- Sits behind the ball of a small check valve in a lubrication pump. It limits the ball's lift, seats the ball's spring and lets the oil through.
- Each pump has three such valves: 4,500 stops a year.
- Bore: 5 mm, reamed, in a steel fitting. The stop must stay put in it when the fitting is unscrewed and washed. In two of the three valves it also keeps ball and spring in.
- Ball: 4 mm, steel, lifting 1 mm before it meets the stop.
- Spring: 2.6 mm outside, wire up to 0.2 mm, solid at 2.4 mm, force under 0.5 N. It must stay clear of solid when the ball is fully lifted.
- Flow: about 1 cm³/s of mineral oil, up to 1,000 cSt, past the lifted ball and out along the axis.
- −5 to 40 °C.

A ball resting on a plain round rim would shut off the flow that lifted it. So a slot 1.5 mm wide and 2 mm deep crosses the rim, and oil runs under the ball into the pocket.

The pocket is 2.8 mm wide, which guides the 2.6 mm spring with 0.1 mm a side. It is 4 mm deep. With the ball on the rim the spring still has 3.76 mm, about 1.4 more than its solid length. A 2 mm hole through the floor carries the oil on and leaves a ledge under the spring's end coil. At 1 cm³/s the oil moves through it at about 0.3 m/s.

The stop is 5.03 mm in diameter, a 0.03 mm press fit that needs no thread or ring. Brass is softer than the steel fitting, so it gives way rather than scoring the bore. It is turned from bar, the slot is milled, and chamfers of 0.3 mm lead it in.

The part in CadQuery (millimetres):

```python
"""Ball stop. The pocket seats the spring, the rim ends the ball's lift, and the oil passes by the slot."""

import cadquery as cq

FINE_EDGE = 0.3
VENT_D = 2
STOP_D, STOP_L, STOP_POCKET, STOP_SLOT = 5.03, 5, (2.8, 4), (1.5, 2)  # pressed-in ball stop

stop = (
    cq.Workplane("XY")
    .circle(STOP_D / 2)
    .extrude(STOP_L)
    .faces("<Z or >Z")
    .edges()
    .chamfer(FINE_EDGE)
    .faces(">Z")
    .workplane()
    .cboreHole(VENT_D, STOP_POCKET[0], STOP_POCKET[1])
    .faces(">Z")
    .workplane()
    .rect(2 * STOP_D, STOP_SLOT[0])
    .cutBlind(-STOP_SLOT[1])
)

result = stop
```
